This panel closes the service opening of an electrical cabinet that must reach IP54. 150 a year.

Datum: the opening's lower corner on the hinge side, u toward the lock, v up, in mm.
- Opening: corners at (0, 0), (765, 0), (765, 623), (454, 884) and (0, 884).
- Seal: a foam strip 5 mm thick, glued to the panel, lies 1 to 8 mm outside the opening. Closed, the panel stands 3.5 mm off the wall.
- Hinges: three, each with two M4 screws at u = 9.5 and v = 120, 440 and 760, each ±18. Their barrels start 19.5 mm outside the opening.
- Lock: one 22 mm threaded barrel at (733, 450).
- A tubular frame is welded to the inner face and keeps the panel flat.
- The hall is dusty and sees splashes.

The welded frame supplies the stiffness, so the panel only has to cover the opening and carry the seal. It stays a flat sheet of DC01, 2 mm thick, with no folded edges to get in the seal's way.

The outline follows the five-sided opening with an 18 mm lap all round. That covers the seal, which ends 8 mm out, with 10 mm to spare, and stops just short of the hinge barrels. The overall size is 801 x 920 mm. The corners are rounded to 8 mm, since people brush past them.

An M4 thread cut in 2 mm sheet would have fewer than three turns. The six hinge holes are 5.4 mm instead, for pressed-in nuts. The lock's hole is 22.5 mm. Everything is laser cut in one pass.

The model, in CadQuery:

```python
"""Door, seen from outside. x and y run along the brief's u and v, but the brief's datum lies at (225, 70); z = 0 is the inner face."""

import math
import cadquery as cq


PANEL_HOLE = 22.5
CLINCH_HOLE = 5.4  # self-clinching nut M4
BASE_TOP = 170
PLINTH_T = 6
CABINET_TOP = 1200
SHEET = 2
HEIGHT = CABINET_TOP - BASE_TOP - PLINTH_T
REAR = -1050
BROW = -705
DROP = 290


class DOOR:
    front = -225
    rear = -990
    margin = 70
    lap = 18
    hinge_zs = (190, 510, 830)
    lock = (-958, 520)


class HINGE:
    out = 8.5
    screw_x = 36
    screw_z = 18


HINGE_X = DOOR.front + DOOR.lap + HINGE.out


def doorway_corners(grow):
    """The door's opening, grown all round; seen from outside, so that x runs to the rear."""
    m, pitch = DOOR.margin - grow, DROP / (BROW - REAR)
    front, rear, top = -DOOR.front - grow, -DOOR.rear + grow, HEIGHT - m
    slope_z = lambda x: HEIGHT - (x + BROW) * pitch - m * math.hypot(1, pitch)
    return [(front, m), (rear, m), (rear, slope_z(rear)), (-BROW + (slope_z(-BROW) - top) / pitch, top), (front, top)]


def hinge_screws(side):
    """side 1 is the door's leaf, -1 the wall's."""
    return [(-HINGE_X + side * HINGE.screw_x, z + k * HINGE.screw_z) for z in DOOR.hinge_zs for k in (-1, 1)]


def make_door():
    return (
        cq.Workplane("XY")
        .polyline(doorway_corners(DOOR.lap))
        .close()
        .extrude(SHEET)
        .edges("|Z")
        .fillet(8)
        .faces(">Z")
        .workplane(origin=(0, 0, SHEET))
        .pushPoints(hinge_screws(1))
        .hole(CLINCH_HOLE)
        .pushPoints([(-DOOR.lock[0], DOOR.lock[1])])
        .hole(PANEL_HOLE)
    )


result = make_door()
```
